The metal fingertips of a robot's hand need a soft, grippy end for picking up laboratory objects. One shape should serve fingers and thumb. Datum: the tip's end face.

- Tip: 10 mm thick from back to palm side. Fingers are 16 mm wide, the thumb 12 mm.
- The tip's corner between end and palm side is rounded to 4 mm.
- On the palm side a flat runs 6 mm back from the end. There the finger steps out by 3 mm.
- The thumb passes close by the middle finger, so nothing may stand out of its sides.
- Force: about 10 N at most. Objects are touched with the end, the palm side and the corner between.
- Dry indoor use; worn pads are replaced.
- 100 a year.

Objects meet the end, the palm side and the corner between, so the pad wraps all three as an L. Natural rubber gives the grip. The shape is the same all across its width, so I cut its side view by water jet from 12 mm sheet. A laser would char rubber this thick, and all faces that grip or are glued are cut ones. The sheet's thickness becomes the pad's width, which is just the thumb's, and no mould is needed.

The pad is 4 mm thick over the end. On the palm side it is 3.5 mm thick and runs 4.5 mm back, within the 6 mm flat. It so stands 0.5 mm prouder than the metal behind it, and the rubber touches an object first.

Inside, a 4 mm radius follows the tip's corner, so the adhesive has an even gap. Outside, the working corner is rounded to 7.5 mm. The pad then rolls over an object as the finger curls, and doesn't catch it with an edge. The back corner has 3 mm.

CAD program (build123d, mm):

```python
"""Finger pad. Wraps the end and the palm side of a tip that ends at z = 0."""

from build123d import *

HUB = 5
PAD_WIDE = 12  # so wide are the tips' pads, and the thumb, which so passes the middle finger
X, Y, Z = Vector(1, 0, 0), Vector(0, 1, 0), Vector(0, 0, 1)


def outline(corners):
    """A face inside corners (u, v) or (u, v, radius)."""
    with BuildSketch() as face:
        Polygon(*[c[:2] for c in corners], align=None)
        for c in corners:
            if len(c) > 2 and c[2]:
                fillet(face.vertices().sort_by_distance((c[0], c[1], 0))[0], c[2])
    return upright(face.face())


def upright(face):
    return face if face.normal_at().Z > 0 else -face


ACROSS = {"x": Plane.YZ, "y": Plane.XZ, "z": Plane.XY}


def prism(face, axis, start, end, mode=Mode.ADD):
    """Extrudes a face along an axis; its u, v are (y, z), (x, z) or (x, y)."""
    way = {"x": X, "y": Y, "z": Z}[axis]
    extrude((ACROSS[axis] * face).moved(Pos(way * start)), amount=abs(end - start), dir=way if end > start else -way, mode=mode)


with BuildPart() as pad:
    prism(outline([(HUB, 0), (HUB, -4, 3), (-HUB - 3.5, -4, 7.5), (-HUB - 3.5, 4.5), (-HUB, 4.5), (-HUB, 0, 4)]), "y", -PAD_WIDE / 2, PAD_WIDE / 2)

result = pad.part
```
